A 25 kg capsule hangs from a hook by a small roller between two sheet-metal ears. The ears are 3 mm aluminium, 9 mm apart inside, and an M5 bolt passes through both. Tightening the bolt must not pinch the ears together, and the roller has to stay free to turn.

Your part sits on the bolt between the ears and is the roller's axle. The roller is bronze, 12 mm outside and 8.4 mm long; its bore will be made to suit you, but it needs a wall of at least 1.5 mm. The worst pull is 810 N at the middle, when the aircraft jolts at 2 g. Rain and extinguishing powder are about. 400 a year.

The bolt needs something stiff to clamp against, and the roller something smooth to turn on. One turned tube of 303 stainless does both and doesn't rust into the bronze.

It is 9 mm long, exactly the gap, so the ears stay parallel when the bolt is tight. That is 0.6 mm longer than the roller, which therefore stays free.

The bore is 5.2 mm for the M5 bolt. An 8 mm outside leaves the roller nearly 2 mm of wall and gives this part 1.4 mm. The bolt hands the pull on to the ears. If this tube took all the bending between them, it would see 810 N × 9 mm / 4 = 1.8 N·m, or 44 MPa over its 41 mm³ modulus.

The model, in build123d:

```python
"""Lug spacer."""

from build123d import *

EAR_GAP = 9
SPACER_D = 8
SPACER_BORE = 5.2


def turned(outside, inside=None, axis=Axis.X):
    """A body of revolution from two rows of (place, radius)."""
    inside = inside or [(outside[0][0], 0), (outside[-1][0], 0)]
    plane = Plane.XY if axis == Axis.X else Plane.ZX
    with BuildPart() as body:
        with BuildSketch(plane):
            with BuildLine():
                Polyline(*outside, *inside[::-1], close=True)
            make_face()
        revolve(axis=axis)
    return body.part


length = EAR_GAP
d = SPACER_D
bore = SPACER_BORE

result = turned([(0, d / 2), (length, d / 2)], [(0, bore / 2), (length, bore / 2)])
```
